Background: a rover carries its computer equipment as a stack on four posts. This part is the middle storey, between a network switch below and a computer above.

Datum: the stack's middle, x along the rover, y across.
- Posts, 7 mm hexagons, stand at x ±55, y ±83. The upper ones have M4 studs that screw into the lower ones through this part.
- A power converter, 0.27 kg, lies at y -42. Its body is 70 mm in x and 74 in y, and its M4 screws are at x ±42. It gives off heat through its base too.
- A circuit board of 100 x 70 mm is centred at y 40, with M3 holes at x ±45, y 10 and y 70. Its soldered underside must stay clear of metal.
- All screws are driven from above, as the switch blocks the underside.
- The computer above measures 124 x 180 mm; stay within 130 x 190.
- Yearly need: 5.

The load is a few newtons, so the fixings set the design. A flat plate of 5052-H32, 2 mm thick and 124 x 180 mm, is laser-cut and needs no bend. The sheet is thick enough for self-clinching hardware, which answers the blocked underside: two 5.4 mm holes take M4 nuts for the converter, and four 4.2 mm holes take M3 standoffs that lift the board clear.

Four 4.5 mm holes at the corners pass the studs of the upper posts. The computer's weight therefore goes from post to post and only clamps the shelf.

Two windows open the plate to air. The one under the converter is 56 x 60 mm and leaves a rim of 7 mm under its body. The one under the board is 70 x 50 mm and stays 10 mm inside the standoffs in x. Together they also take away about 30 percent of the metal.

The part in CadQuery (millimetres):

```python
"""Stack shelf."""

import cadquery as cq

THIN = 2
CLEAR = {3: 3.4, 4: 4.5, 5: 5.5, 6: 6.6}  # ISO 273 clearance holes
CLINCH = {4: (7.9, 2, 5.4), 5: (8.7, 2, 6.4), 6: (11, 4, 8.7)}  # body, height, shank
STANDOFF_D = 4.2
STACK_L, STACK_W, STACK_POSTS = 124, 180, [(x, y) for x in (-55, 55) for y in (-83, 83)]
SHELF_WINDOWS = [(0, -42, 56, 60), (0, 40, 70, 50)]  # under converter and deck board
CONVERTER_Y = -42
CONVERTER_SCREWS = (-42, 42)
DECK_BOARD_Y = 40
DECK_BOARD_HOLES = [(x, y) for x in (-45, 45) for y in (-30, 30)]

shelf = (
    cq.Workplane("XY")
    .rect(STACK_L, STACK_W)
    .extrude(THIN)
    .edges("|Z")
    .fillet(5)
)
for x, y, length, width in SHELF_WINDOWS:
    window = (
        cq.Workplane("XY")
        .center(x, y)
        .rect(length, width)
        .extrude(THIN)
        .edges("|Z")
        .fillet(8)
    )
    shelf = shelf.cut(window)

for places, d in (
    (STACK_POSTS, CLEAR[4]),
    ([(x, CONVERTER_Y) for x in CONVERTER_SCREWS], CLINCH[4][2]),
    ([(x, DECK_BOARD_Y + y) for x, y in DECK_BOARD_HOLES], STANDOFF_D),
):
    shelf = (
        shelf.faces(">Z")
        .workplane(origin=(0, 0, THIN))
        .pushPoints(places)
        .hole(d)
    )

result = shelf
```
